An M12 x 1 inductive sensor looks out through a 13 mm hole in a smooth steel wall, and this part holds it from behind. Its face should stand only 1.5 mm proud, with no nut on the front, since the wall is wiped clean of wax. Taking the sensor's axis as datum, a tray lies against the wall's rear with a notch 70 mm wide, whose floor is 13.5 mm below the axis. The sensor has two thin nuts, 18 mm across flats and 6 high, and is 60 mm long. It is touched lightly with forceps. One goes into each of 300 units a year.

The two nuts need a plate between them that stands off the wall, because a nut on the front would catch wax. A hat of folded 1.5 mm steel gives that plate and two feet to spot weld to the wall.

The hat is 10 mm deep inside. The front nut takes 6 mm of it, so 4 mm stays free between nut and wall, and the sensor can be moved in or out to set how far its face stands proud. The hat is 30 mm wide inside, enough for a nut 20.8 mm over its corners.

The sensor passes through a 12.5 mm hole. Each foot reaches 17 mm out, which makes 64 mm overall, and the bracket is 24 mm high. Both fit the tray's notch, with 3 mm at each side and 1.5 mm below. Forceps press only lightly, so the thickness follows the other sheet parts.

The part in FreeCAD (millimetres):

```python
"""Switch bracket."""

import math

import FreeCAD as App
import Part
from FreeCAD import Vector

T = 1.5
SWITCH_D = 12
BRACKET_H = 10


def inset(points, t):
    """The line that runs t to the left of the points."""
    p = [Vector(x, y, 0) for x, y in points]
    left = [Vector(a.y - b.y, b.x - a.x, 0).normalize() for a, b in zip(p, p[1:])]
    mitres = [left[0], *((m + n) / (1 + m.dot(n)) for m, n in zip(left, left[1:])), left[-1]]
    return [a + m * t for a, m in zip(p, mitres)]


def rounded(points, radii):
    """The edges of the line through the points, with an arc at each inner point."""
    edges = []
    start = points[0]
    for a, b, c, r in zip(points, points[1:], points[2:], radii):
        u, v = (a - b).normalize(), (c - b).normalize()
        half = u.getAngle(v) / 2
        setback = r / math.tan(half)
        middle = b + (u + v).normalize() * (r / math.sin(half) - r)
        edges.append(Part.LineSegment(start, b + u * setback).toShape())
        edges.append(Part.Arc(b + u * setback, middle, b + v * setback).toShape())
        start = b + v * setback
    edges.append(Part.LineSegment(start, points[-1]).toShape())
    return edges


def folded(points, t=T, radii=None):
    """The section of a folded sheet: one face runs through the points, the metal lies to their left."""
    p, q = inset(points, 0), inset(points, t)
    p_radii, q_radii = [], []
    for k, r in enumerate(radii or [t] * (len(p) - 2), 1):
        turns_left = (p[k] - p[k - 1]).cross(p[k + 1] - p[k]).z > 0
        p_radii.append(r + t if turns_left else r)
        q_radii.append(r if turns_left else r + t)
    edges = rounded(p, p_radii)
    edges.append(Part.LineSegment(p[-1], q[-1]).toShape())
    edges += rounded(q[::-1], q_radii[::-1])
    edges.append(Part.LineSegment(q[0], p[0]).toShape())
    return Part.Face(Part.Wire(edges))


section = folded([(-32, 0), (-15, 0), (-15, BRACKET_H), (15, BRACKET_H), (15, 0), (32, 0)])
bracket = section.translated(Vector(0, 0, -12)).extrude(Vector(0, 0, 24))
hole = Part.makeCylinder(SWITCH_D / 2 + 0.25, BRACKET_H + T, Vector(0, 0, 0), Vector(0, 1, 0))
bracket = bracket.cut(hole)

result = bracket
Part.show(result)
```
